This cover closes the rear of an air cylinder and holds the bush and seal of a 12 mm rod with two flats. The datum is the barrel's rear face, Y outward, X and Z from the axis. The barrel is 40 mm square, with its corners trimmed to a 52 mm circle and the one at -X, -Z cut to 16 mm from the axis. Its bore is 26 mm to 6.3 mm deep, then cones at 30° to 25 mm; the chamber ends 11 mm deep, where a 1.5 mm air port comes in from +X.

Two M3 screws, 2.8 kN each, sit at (-5.5, 16) and (5.5, -16), and a 3 mm pin stands out 3 mm at (3, 16). M5 bolts pass at (-14, 14) and (14, -14), heads sunk outside. A 15 mm machine recess, 2.5 mm deep, centres the cover.

Inside go a 16.04 x 8 mm press-in bush with a 2 x 10 key pin at (0, 8), a rubber seal 19 mm across and 3.1 mm long on its pressure side, and a 22 x 1.5 O-ring. The piston's slotted 22.4 mm land strikes with 4.6 kN. Make 20,000 a year.

I start from slices of a 6061 extrusion with the barrel's outline, so only the round features need turning: the spigot, the boss and the stepped bore. Clear anodising is enough, as nothing slides on it.

The plate is 8 mm thick. The M5 counterbores go 5.5 mm deep, and the 2.5 mm left under each head is backed by the barrel. The boss is 15 mm across and 2 mm high, so it doesn't bottom in the recess.

The bush goes in from the pressure side against a shoulder, with the key pin driven 4 mm into the floor of its seat. The seal follows through a 30° funnel and snaps behind a 17.6 mm lip, wide enough for the bush to have passed. The piston lands outside the funnel, from 19 to 22.4 mm: about 102 mm² once the slots are taken off, so 45 MPa. The screws' 5.6 kN exceeds the blow. The pin's hole is off centre, so a cover turned half round can't seat.

CAD program (CadQuery, mm):

```python
"""Rod cover. Origin: middle of the face that lies on the tube."""

import math
import cadquery as cq

BORE = 25
EDGE = 0.3  # lead-in and broken edge
SEAL_LEAD = 30  # degrees to the axis, on everything that a seal has to pass
DRILL_POINT = 140  # degrees
JIG_POINT = 118  # degrees, on the hole that is drilled in a jig
SIDE = 40
CORNER_D = 52  # the long edges are trimmed to this circle
RAIL_FACE = 16  # from the axis; one corner is cut back, as on the barrel
RAIL_ANGLE = 225  # from +X toward +Z: the corner at -X, -Z
END_DEPTH = 11  # the spigot fills this much of the tube
SEAT_D = 26
SEAT_DEPTH = 6.3
BOLT_SQUARE = 28
BOLT_HOLE_D = 5.5
BOLT_HEAD_D = 9
BOLT_MOUTH_D = 9.4
BOLT_SPOTS = [(side * BOLT_SQUARE / 2, -side * BOLT_SQUARE / 2) for side in (-1, 1)]  # (x, z)
PLUG_D = BORE - 0.1
STEP_PLAY = 0.3  # to the tube's step, so that the cover seats, coats included
FLANGE_D = SEAT_D - 0.15
PLUG_NOSE = 0.5  # chamfer under the port's drilling
GASKET_GROOVE_D = 22.6
GASKET_GROOVE_W = 2
GASKET_LAND = 1.5  # from the plug's inner face to the groove
COVER_T = 8
BOSS_D = 15  # locating boss
BOSS_H = 2
COVER_HEAD_DEPTH = 5.5  # counterbores of the mounting holes
COVER_PASS_D = 12.4
COVER_LIP_D = 17.6  # the guide goes in through it, and the seal snaps behind it
COVER_LIP_L = 1.5
FLAT_GROOVE_D = 19
FLAT_GROOVE_W = 3.5
COVER_FUNNEL_L = (FLAT_GROOVE_D - COVER_LIP_D) / 2 / math.tan(math.radians(SEAL_LEAD))  # leads the seal in, and keeps the piston off the lip
GUIDE_Y = COVER_LIP_L + FLAT_GROOVE_W - END_DEPTH  # from the plate's inner face
GUIDE_SEAT_D = 16
GUIDE_L = 8
KEY_D = 2  # ISO 8752 spring pin, half in the cover and half in the guide
KEY_FOOT = 4  # so deep it is driven into the floor of the guide's seat
KEY_SPOT = (0, GUIDE_SEAT_D / 2)  # over a flat, where the guide is thickest
KEY_END_Y = GUIDE_Y + GUIDE_L + KEY_FOOT
SCREW_SPOTS = [(side * 5.5, -side * 16) for side in (-1, 1)]
SCREW_HOLE_D = 3.4
SCREW_HEAD_D = 6
SCREW_HEAD_DEPTH = 3.5
PIN_SPOT = (3, 16)  # a cover that is turned half round stands on the pin and can't seat
PIN_SLIP_D = SCREW_HOLE_D
PIN_SLIP_DEPTH = 4


def entering(at, way):
    """A plane through a hole's axis, whose y runs from the mouth into the metal; way is 1 for +Y, -1 for -Y."""
    return cq.Plane(origin=at, xDir=(1, 0, 0), normal=(0, 0, way))


def turned(outline, plane="XY"):
    """A solid of revolution about the plane's y axis, from its (radius, y) outline."""
    return cq.Workplane(plane).polyline(outline).close().revolve(360, (0, 0, 0), (0, 1, 0))


def point_length(d, angle=DRILL_POINT):
    """Length of a drill's point."""
    return d / 2 / math.tan(math.radians(angle / 2))


def hole(at, way, mouth_d, steps, pointed=False, angle=DRILL_POINT):
    """A hole with a 90 degree mouth and (diameter, depth) steps; the last may end in the drill's point."""
    top = (mouth_d - steps[0][0]) / 2
    outline = [(0, 0), (mouth_d / 2, 0)] if top else [(0, 0)]
    for d, depth in steps:
        outline += [(d / 2, top), (d / 2, depth)]
        top = depth
    outline.append((0, top + pointed * point_length(steps[-1][0], angle)))
    return turned(outline, entering(at, way))


def plug_outline():
    """Outside of the spigot as (radius, depth in the tube), from the flange to the inner face."""
    step = SEAT_DEPTH - STEP_PLAY
    slope = 1 / math.tan(math.radians(SEAL_LEAD))
    groove = END_DEPTH - GASKET_LAND
    return [(FLANGE_D / 2, step + (SEAT_D - FLANGE_D) / 2 * slope), (PLUG_D / 2, step + (SEAT_D - PLUG_D) / 2 * slope),
            (PLUG_D / 2, groove - GASKET_GROOVE_W), (GASKET_GROOVE_D / 2, groove - GASKET_GROOVE_W),
            (GASKET_GROOVE_D / 2, groove), (PLUG_D / 2, groove),
            (PLUG_D / 2, END_DEPTH - PLUG_NOSE), (PLUG_D / 2 - PLUG_NOSE, END_DEPTH)]


COVER_PLUG = [(r, -depth) for r, depth in plug_outline()]
COVER_BORE = [(FLAT_GROOVE_D / 2, -END_DEPTH), (COVER_LIP_D / 2, COVER_FUNNEL_L - END_DEPTH), (COVER_LIP_D / 2, GUIDE_Y),
              (GUIDE_SEAT_D / 2 + EDGE, GUIDE_Y), (GUIDE_SEAT_D / 2, GUIDE_Y + EDGE), (GUIDE_SEAT_D / 2, GUIDE_Y + GUIDE_L),
              (COVER_PASS_D / 2, GUIDE_Y + GUIDE_L), (COVER_PASS_D / 2, COVER_T + BOSS_H)]

top = COVER_T + BOSS_H
corner = (
    cq.Workplane("XZ")
    .transformed(rotate=(0, 0, RAIL_ANGLE))
    .center(RAIL_FACE + SIDE / 2, 0)
    .rect(SIDE, SIDE)
    .extrude(-COVER_T)
)
cover = (
    cq.Workplane("XZ")
    .rect(SIDE, SIDE)
    .extrude(-COVER_T)
    .intersect(cq.Workplane("XZ").circle(CORNER_D / 2).extrude(-COVER_T))
    .cut(corner)
    .faces("<Y or >Y")
    .edges()
    .chamfer(EDGE)
)

# Spigot and locating boss
cover = cover.union(turned([(0, 0), (FLANGE_D / 2, 0), *COVER_PLUG, (0, -END_DEPTH)]))
cover = cover.union(turned([(0, COVER_T), (BOSS_D / 2, COVER_T), (BOSS_D / 2, top - EDGE), (BOSS_D / 2 - EDGE, top), (0, top)]))

# Guide seat, the seal's groove, and the hole for the key pin
cover = cover.cut(turned([(0, -END_DEPTH), *COVER_BORE, (0, top)]))
cover = cover.cut(cq.Workplane("XZ", origin=(0, GUIDE_Y, 0)).circle(FLAT_GROOVE_D / 2).extrude(FLAT_GROOVE_W))
x, z = KEY_SPOT
cover = cover.cut(hole((x, -END_DEPTH, z), 1, KEY_D, [(KEY_D, END_DEPTH + KEY_END_Y)], pointed=True, angle=JIG_POINT))

# Mounting holes, screw holes and pin hole
for x, z in BOLT_SPOTS:
    steps = [(BOLT_HEAD_D, COVER_HEAD_DEPTH), (BOLT_HOLE_D, COVER_T)]
    cover = cover.cut(hole((x, COVER_T, z), -1, BOLT_MOUTH_D, steps))
for x, z in SCREW_SPOTS:
    steps = [(SCREW_HEAD_D, SCREW_HEAD_DEPTH), (SCREW_HOLE_D, COVER_T)]
    cover = cover.cut(hole((x, COVER_T, z), -1, SCREW_HEAD_D + EDGE, steps))
x, z = PIN_SPOT
cover = cover.cut(hole((x, 0, z), 1, PIN_SLIP_D + 2 * EDGE, [(PIN_SLIP_D, PIN_SLIP_DEPTH)], pointed=True))

result = cover
```
